A wafer-handling arm swings on an upright shaft, driven by a motor beside it through spur gears. One plate must hold the motor and close the shaft's bearing housing from below.

- Datum: shaft axis and the housing's lower face.
- The housing, 86 mm outside, has four M4 threads on a 76 mm circle, at 45° to the line through both axes.
- The lower bearing's outer ring, 68 mm outside and 59 mm inside, ends flush with that face. Shaft and arm, about 7 kg, hang on it. The shaft is 48 mm thick here.
- Motor axis 75 mm away: 38.1 mm pilot, four M5 screws 47.14 mm square, in 5.5 mm holes in the motor. The gears push with up to 57 N; their 20° teeth have 0.1 mm of backlash.
- An M5 × 0.5 sensor looks down 50 mm from the shaft, at 45°, on the side away from the motor.
- A shaft flange, 80 mm across, turns 6 mm below the housing.
- 12 a year.

The plate holds the gears at their centre distance and keeps the bearing in. With only 6 mm above the turning flange, I make it 5 mm thick and leave 1 mm of air. The four housing screws lie over that flange, so they must be countersunk from below; the cone takes 2.2 mm and leaves 2.8 mm under the heads.

A 62 mm bore supports the bearing's outer ring over 3 mm all round and passes the 48 mm shaft with 7 mm to spare.

Motor and sensor screw into the plate itself, so no nut has to be held from below. Threads only 5 mm long hold better in 304 than in aluminium, and stainless needs no coating.

The outline, 155 × 90 mm with rounded corners, and the large openings are laser-cut. The screw holes are drilled in a jig, and the countersunk heads centre the plate on the housing. In a close 38.2 mm hole, the motor's pilot could shift only 0.05 mm either way. That is too little: laser cutting can put this hole 0.1 mm out, and the drilled and tapped screw holes can set the plate another 0.1 mm off on the housing. Even with the motor drawn back, the axes could then stand 0.1 + 0.1 − 0.05 = 0.15 mm too close, and the gears bind at 0.1 / (2 × tan 20°) = 0.14 mm. So I make the hole 38.6 mm. The motor can then shift 0.25 mm either way, as far as its own screw holes allow, and that covers the 0.1 + 0.1 = 0.2 mm; it is slid until the gears turn freely with a little play all the way round, and its screws are tightened.

CAD program (CadQuery, mm):

```python
"""Swing plate. Its underside is z = 0, so the housing's lower face lies at z = 5; the shaft's axis is x = y = 0, and the motor lies toward -x."""

import math

import cadquery as cq

CLEAR = {3: 3.4, 4: 4.5, 5: 5.5, 6: 6.6, 8: 9, 10: 11}  # clearance holes by thread

NEMA23_HOLES = 47.14
NEMA23_PILOT = 38.1

SWING_PLATE_T = 5
SWING_MODULE = 1.5
WHEEL_TEETH = 80
PINION_TEETH = 20
SWING_CENTRES = SWING_MODULE * (WHEEL_TEETH + PINION_TEETH) / 2
SWING_SENSOR_D = 5
SWING_SENSOR_AT = (50 * math.cos(math.radians(45)), 50 * math.sin(math.radians(45)))  # it finds a hole in the wheel


def make_swing_plate():
    plate = (
        cq.Workplane("XY")
        .center(5 - SWING_CENTRES / 2, 0)
        .rect(SWING_CENTRES + 80, 90)
        .extrude(SWING_PLATE_T)
        .edges("|Z")
        .fillet(16)
    )
    plate = (
        plate.faces(">Z")
        .workplane(origin=(0, 0, 0))
        .hole(62)
        .pushPoints([SWING_SENSOR_AT])
        .hole(SWING_SENSOR_D)
    )
    plate = (
        plate.faces(">Z")
        .workplane(origin=(-SWING_CENTRES, 0, 0))
        .hole(NEMA23_PILOT + 0.5)  # the motor slides 0.25 either way, to set the gears' play
        .rarray(NEMA23_HOLES, NEMA23_HOLES, 2, 2)
        .hole(5)
    )
    return (
        plate.faces("<Z")
        .workplane(origin=(0, 0, 0))
        .polarArray(76 / 2, 45, 360, 4)
        .cskHole(CLEAR[4], 2 * 1.12 * 4, 90)
    )


result = make_swing_plate()
```
